Six microphones on a robot's circuit board listen through six 2 mm ports in a disc above them. Each needs its own sound duct, so that it hears the guest and not the speakers and fan inside the robot.

The gap from board to disc is 5.8 mm. Allow 6 mm across and 1.5 mm of height for the microphone, which sits centred under its port. The disc belongs to a cover that can settle up to 0.5 mm sideways in any direction, and the port must stay fully open when it does. The disc is thin and bonded in, so press on it only lightly. Indoor temperatures, some damp from wiping. Six a robot makes 24,000 a year.

A duct that seals against a disc it isn't fixed to has to be soft, so this is a moulded EPDM ring, bonded to the board at its foot.

It is 6.5 mm tall in a 5.8 mm gap. The 0.7 mm squeeze closes the joint and takes up small differences in height. Above the foot the outside narrows from 8.4 to 5.9 mm, so only a thin neck presses on the disc.

The mouth is 3.5 mm wide over a 2 mm port, which leaves 0.75 mm all round. The cover's play takes 0.5 mm of that, and the ring can be bonded about 0.15 mm off centre, as far as its pocket lets it shift round the microphone, so 0.65 mm is needed. A 3 mm mouth would leave only 0.5 mm, and its edge could then cover 0.15 mm of the port. The neck's wall is still 1.2 mm at the disc. Inside, a 6.4 mm pocket clears the microphone and then tapers into the duct.

All its outer faces lean inward from the foot, so the mould parts there, with the gate in the foot's rim.

The part in OpenSCAD (millimetres):

```openscad
// Microphone boot. It stands over one microphone and ducts it to its own port in the disc.

$fn = 96;

// the disc squeezes it by 0.7; its mouth is wider than the port, for the head cover's play and its own shift round the microphone
boot_h = 6.5;
boot_mouth = 3.5;

// half section (radius, z)
rotate_extrude()
    polygon([
        [3.2, 0],
        [4.2, 0],
        [4.15, 2.6],
        [3, 4.2],
        [2.95, boot_h],
        [boot_mouth / 2, boot_h],
        [boot_mouth / 2 + 0.1, 3.7],
        [3.15, 1.7]
    ]);
```
